This panel closes the outer side of a laminator's right housing, keeping fingers and dust from the bearings and greased screw inside; 400 are needed yearly. From the middle of the depth (rearward positive) and the bottom, the housing's corners are at (172.5, 0), (172.5, 296), (-44, 296), (-172.5, 173) and (-172.5, 0) mm, the upper three rounded to 4.3 mm. M4 nuts sit in its flanges at (162.5, 148), (126.3, 286), (-101.3, 227.3), (-162.5, 86.5), (-120, 10) and (95, 10). A 20 mm crank shaft turns through the panel at (20, 56), and the crank's hub begins 6.2 mm outside the flanges. The panel comes off for service and carries no load.

Nothing loads the panel, and there are only 6.2 mm between the flanges and the turning hub. A flat sheet of 1.21 mm DC01 leaves 5 mm of running clearance at the hub. Flanges or ribs would add folds for no gain, as six screws round the edge hold the sheet flat.

The outline follows the housing exactly, so the edge finishes flush with its walls. The six holes are 4.5 mm, which gives M4 screws 0.25 mm all round to take up the error of folded flanges.

The shaft's hole is 24 mm. That leaves 2 mm round the shaft, enough that it doesn't rub when the panel sits off centre by the play of its screws, and too little for a finger. Laser cutting makes the outline and all the holes in one operation, and powder coating finishes the sheet.

The model, in FreeCAD:

```python
"""Right cover."""

import FreeCAD as App
import Part
from FreeCAD import Vector

BEND_R = 2
CLEAR = {4: 4.5, 6: 6.6, 8: 9}  # clearance holes
NIP_Y, LOWER_Z = 20, 718
HEAD_Z = 662
HOUSING_D, HOUSING_H, KNEE_H, SLOPE_Y = 345, 296, 173, -44
RIM_T = 2.28
COVER_T = 1.21
LIP_W = 20
RIM_R = BEND_R + RIM_T
OUTLINE = [Vector(*p) for p in [(HOUSING_D / 2, 0, 0), (HOUSING_D / 2, HOUSING_H, 0), (SLOPE_Y, HOUSING_H, 0),
                                (-HOUSING_D / 2, KNEE_H, 0), (-HOUSING_D / 2, 0, 0)]]
DRIVE_HOLE_D = 24


def edge_plane(p, q):
    """On a housing's outer face: x along the edge from p to q, y inward."""
    return App.Placement((p + q) * 0.5, App.Rotation(q - p, Vector(), Vector(0, 0, 1), "ZXY"))


RIM_SCREWS = [edge_plane(*OUTLINE[i:i + 2]).multVec(Vector(along, LIP_W / 2, 0))
              for i, along in enumerate((0, -62, 0, 0))]
BASE_SCREWS = [Vector(-120, LIP_W / 2, 0), Vector(95, LIP_W / 2, 0)]
LOWER_AXIS = Vector(NIP_Y, LOWER_Z - HEAD_Z, 0)


def make_left_cover():
    outline = Part.makePolygon(OUTLINE + OUTLINE[:1])
    cover = Part.Face(outline).extrude(Vector(0, 0, COVER_T))
    corners = [e for e in cover.Edges
               if e.BoundBox.ZLength > COVER_T / 2 and e.CenterOfMass.y > KNEE_H / 2]
    cover = cover.makeFillet(RIM_R, corners)
    return cover.cut([Part.makeCylinder(CLEAR[4] / 2, COVER_T, p) for p in RIM_SCREWS + BASE_SCREWS])


result = make_left_cover().cut(Part.makeCylinder(DRIVE_HOLE_D / 2, COVER_T, LOWER_AXIS))
Part.show(result)
```
